Two electrical boxes in a pool robot are each closed by a flat cover that is screwed down onto the rim. A groove in the rim, 4.3 mm wide and 2.28 mm deep, takes this seal. It runs round an opening of 56 × 80 mm with 11 mm corners, and its inner edge lies 0.95 mm outside that opening. The joint must keep out water at 2.5 m of depth, and hold 0.3 bar from inside. It stays shut for years, warm in the sun and cool in the pool. With one seal for each box, 40,000 are needed a year.

For a joint that stays shut for years the rubber must not take a set, so I choose silicone. The seal is flat and follows a simple loop, so it is cut from 3 mm sheet on a steel-rule die.

In a groove of 2.28 mm the cover squeezes it by 0.72 mm, or 24%. That leaves a useful squeeze even with thin sheet in a deep groove.

Rubber doesn't compress, it only moves aside, so the strip must be narrower than its groove. At 2.7 mm wide it has 0.8 mm free on each side. Its section of 8.1 mm² needs 3.6 mm of width once flattened, against 4.3 mm available. So the cover comes down hard on the rim, and the groove, not the screws' torque, sets the squeeze.

The corners run parallel to the groove, so the strip lies in it without being stretched.

The model, in FreeCAD:

```python
"""Box gasket."""

import FreeCAD as App
import Part
from FreeCAD import Vector

BOX_ROOM = (56, 80)
BOX_CORNER = 11
GASKET = (1.75, 4.45)
GASKET_T = 3


def box_ring(grow, z0, z1):
    w, d = BOX_ROOM[0] + 2 * grow, BOX_ROOM[1] + 2 * grow
    block = Part.makeBox(w, d, z1 - z0, Vector(-w / 2, -d / 2, z0))
    corners = [e for e in block.Edges if e.BoundBox.ZLength > (z1 - z0) / 2]
    return block.makeFillet(BOX_CORNER + grow, corners)


gasket = box_ring(GASKET[1], 0, GASKET_T).cut(box_ring(GASKET[0], 0, GASKET_T))

result = gasket
Part.show(result)
```
